Needed: 300 a year of the plate that closes a quadcopter's body and holds its four arms from above. In mm from the centre, front at -y, M2.5 screws go into hinge brackets, 12.5 either side of each diagonal at 122.7, 142.7 and 162.7 out, and into pillars at (±54, ±107), (±78, ±32), (±109.5, ±41) and (±109.5, ±71). Latch levers 7 wide stand through it on the diagonals; it must stop their faces at 135.9 and 152.2 out. Walls 1.5 thick, 124 out, have 7.5 wide tabs 49 either side of the middle. A 175 square cover screws to nuts at (±94, ±56), above electronics that need access. A driver must reach screws below at (82, 48.2), (-82, 55.8) and the points opposite through the centre. Antennas mount at both sides, and a mast with its lead ahead of the cover. Each arm brings up to 25 N m, about 630 N in the plate.

The plate is routed from 2 mm carbon-epoxy laminate, which costs more than phenolic but needs no tool of its own either. It is 256 mm square, with corners cut to 30 mm wide faces just beyond the outer bracket screws.

A hatch 144 mm square with cut corners opens the body under the cover, yet stays clear of the corners, where the arm loads enter. Each lever slot is 8.6 mm wide and 16.3 mm long, so its ends are the lever's stops. Two round ears carry 6 mm antenna holes 273 mm apart. Five holes and a small window take the mast and its lead. The cover's nuts press into 4.2 mm holes, and 5 mm holes let the driver through.

The 630 N is a small push for this section; bending by the brackets is what counts. I estimate 110 MPa at 25 N m, too much for phenolic, which breaks at about 100 to 135 MPa and would leave the plate no margin. Hence the carbon-epoxy, with layers at 0, 90 and ±45 degrees because the arms load the diagonals. That stands several hundred MPa and carries it.

CAD program (CadQuery, mm):

```python
"""Top plate."""

import math
import cadquery as cq


def sin(degrees):
    return math.sin(math.radians(degrees))


def cos(degrees):
    return math.cos(math.radians(degrees))


def turned(x, y, degrees):
    return x * cos(degrees) - y * sin(degrees), x * sin(degrees) + y * cos(degrees)


def pair(x, y):
    return [(x, y), (-x, y)]


def four(x, y):
    return [(x, y), (-x, y), (-x, -y), (x, -y)]


CLEAR = 2.7
PLATE = 2  # carbon-epoxy, with layers at 0, 90, 45 and -45 degrees
BAY_PLATE = 1.5
ROUTED_R = 0.8
BODY_HALF = 128
CORNER_HALF = 15
EAR_X, EAR_R, EAR_HOLE_X, EAR_HOLE_D = 129.5, 18, 136.5, 6
HATCH_HALF, HATCH_CUT = 72, 16  # access opening under the cover
MAST_AT, MAST_PITCH, MAST_WINDOW_AT, MAST_WINDOW = (-4.5, -103), 18, (14, -103.5), (7.5, 13)
SPARE_HOLES = four(94, 17.5) + four(116, 13.5)
WALL_AT = 124
TAB_X = 49
TAB = 7.5
TAB_PLAY = 0.3
PILLARS = four(54, 107) + four(78, 32)
DRIVER_HOLE_D = 5  # under the cover, over the screws of the bay's side posts
PRESS_NUT_D = 4.2
COVER_SCREWS = four(94, 56)
WHEELBASE = 900
DIHEDRAL = 5
ARMS = {"front right": -45, "front left": -135, "rear right": 45, "rear left": 135}
ARM_START = 10
ARM_LENGTH = 228
SLEEVE_FLAT = 13.5
COLLAR_FLOOR = -43
MOTOR_U = ARM_START + ARM_LENGTH - COLLAR_FLOOR
PIVOT_R = WHEELBASE / 2 - turned(MOTOR_U, SLEEVE_FLAT, DIHEDRAL)[0]
PIVOT_DROP = 27
CHEEK_IN = 10
CHEEK_OUT = 15
CHEEK_Y = (CHEEK_IN + CHEEK_OUT) / 2
HINGE_TOP_SCREWS = (-8.5, -28.5, -48.5)
LEVER_PIN = (-22, -10)
LEVER_SWING, LEVER_SPARE = 19, 1.5  # degrees from latched: inward to let go, and outward to the slot's outer end
LEVER_FRONT = -20
LEVER_BACK = -22.6
LEVER_SLOT = 8.6
TAB_SLOT = [LEVER_PIN[0] + (x - LEVER_PIN[0] - (PIVOT_DROP - LEVER_PIN[1]) * sin(a)) / cos(a) for x, a in ((LEVER_BACK, LEVER_SWING), (LEVER_FRONT, -LEVER_SPARE))]
STRUT_Y = 56
FLANGE_X = 109.5
FLANGE_Y = 15
FLANGE_SCREWS = four(FLANGE_X, STRUT_Y - FLANGE_Y) + four(FLANGE_X, STRUT_Y + FLANGE_Y)
POST_END_SCREW = 3.75
POST_X, POST_Y = 82, 52
CORNER_ANGLES = list(ARMS.values())
POSTS = [(x, y, 90 if x > 0 else -90) for x, y in four(POST_X, POST_Y)]
POST_SCREWS = [(x - POST_END_SCREW * cos(a), y - POST_END_SCREW * sin(a)) for x, y, a in POSTS]


def at_corners(reaches):
    """The hinge screws of all four corners, on the plates."""
    return [turned(PIVOT_R + x, side * CHEEK_Y, a) for a in CORNER_ANGLES for x in reaches for side in (1, -1)]


TOP_SCREWS = at_corners(HINGE_TOP_SCREWS) + PILLARS + FLANGE_SCREWS
MAST_HOLES = [MAST_AT] + [(MAST_AT[0] + x, MAST_AT[1] + y) for x, y in four(MAST_PITCH / 2, MAST_PITCH / 2)]
TOP_HOLES = TOP_SCREWS + SPARE_HOLES + MAST_HOLES


def octagon(half, side, radius):
    corners = [turned(half, y, a) for a in (0, 90, 180, 270) for y in (-side, side)]
    return cq.Workplane("XY").polyline(corners).close().extrude(PLATE).edges("|Z").fillet(radius)


def plate_slots(inner, outer):
    """A body plate's slots for the wall tabs and for the levers."""
    length, width = TAB + BAY_PLATE + 2 * TAB_PLAY, BAY_PLATE + TAB_PLAY
    side_tabs = cq.Workplane("XY").pushPoints(four(WALL_AT, TAB_X)).slot2D(length, width, 90).extrude(PLATE)
    end_tabs = cq.Workplane("XY").pushPoints(four(TAB_X, WALL_AT)).slot2D(length, width).extrude(PLATE)
    levers = (
        cq.Workplane("XY")
        .polarArray(PIVOT_R + (inner + outer) / 2, 45, 360, 4)
        .rect(outer - inner, LEVER_SLOT)
        .extrude(PLATE)
        .edges("|Z")
        .fillet(ROUTED_R)
    )
    return side_tabs, end_tabs, levers


ears = cq.Workplane("XY").pushPoints(pair(EAR_X, 0)).circle(EAR_R).extrude(PLATE)
mast_window = (
    cq.Workplane("XY")
    .center(*MAST_WINDOW_AT)
    .rect(*MAST_WINDOW)
    .extrude(PLATE)
    .edges("|Z")
    .fillet(ROUTED_R)
)

# the body with its ears, rounded where they meet
plate = (
    octagon(BODY_HALF, BODY_HALF - CORNER_HALF * math.sqrt(2), 1)
    .union(ears)
    .edges("|Z")
    .edges(cq.selectors.BoxSelector((-BODY_HALF - 1, -EAR_R - 1, -1), (BODY_HALF + 1, EAR_R + 1, PLATE + 1)))
    .fillet(5)
)

plate = plate.cut(octagon(HATCH_HALF, HATCH_HALF - HATCH_CUT, 10)).cut(mast_window)
for slots in plate_slots(*TAB_SLOT):
    plate = plate.cut(slots)

result = (
    plate.faces(">Z")
    .workplane(origin=(0, 0, PLATE))
    .pushPoints(TOP_HOLES)
    .hole(CLEAR)
    .pushPoints(COVER_SCREWS)
    .hole(PRESS_NUT_D)
    .pushPoints(pair(EAR_HOLE_X, 0))
    .hole(EAR_HOLE_D)
    .pushPoints(POST_SCREWS)
    .hole(DRIVER_HOLE_D)
)
```
